The sprung drive unit of a driverless pallet stacker slides on two upright posts. Each post stands on one of these seats, at the bottom of a tubular steel pot under the deck.

- The pot, 76 mm outside and 66 mm inside, stands centrally on top of the seat.
- The post is 34.9 mm in diameter. Below its shoulder is an M20 stud 45 mm long, which takes a 3 mm washer and an 18 mm nut.
- Before tightening, the post must be free to shift 1 mm any way.
- Both posts must stand parallel once the frame is welded.
- Braking puts 144 N m on each post's foot. A spring pulls the post up with up to 2.3 kN.
- At full droop the slider's rim, 46 to 56 mm in diameter, lands on the seat with 1.9 kN.
- 600 are needed a year.

The post needs a stiff, true footing, and welding will pull any face machined beforehand. So the seat is a plain S355 disc, laser-cut and welded to its pot. It is spot-faced through the pot only when the whole chassis is welded, with both seats in one clamping.

The spot face is 40 mm across. It covers the 34.9 mm shoulder plus 1 mm of shift, passes down the 66 mm pot, and leaves the outer face untouched for the slider's rim to land on. It is 1 mm deep.

A 22 mm hole gives the M20 stud its 1 mm of float. The disc is 20 mm thick. With 19 mm left under the post, washer and nut still leave 5 mm of stud showing. At 88 mm across, it leaves a 6 mm ledge round the pot for the fillet weld.

The model, in FreeCAD:

```python
"""Guide seat. Both seats are spot-faced through their pots, in one clamping of the welded chassis, so that the posts stand parallel."""

import FreeCAD as App
import Part
from FreeCAD import Vector

SEAT_D, SEAT_T, SEAT_SPOT_D, SEAT_SPOT = 88, 20, 40, 1
GUIDE_STUD = 20

seat = Part.makeCylinder(SEAT_D / 2, SEAT_T)
seat = seat.cut(Part.makeCylinder((GUIDE_STUD + 2) / 2, SEAT_T))
seat = seat.cut(Part.makeCylinder(SEAT_SPOT_D / 2, SEAT_SPOT, Vector(0, 0, SEAT_T - SEAT_SPOT)))

result = seat
Part.show(result)
```
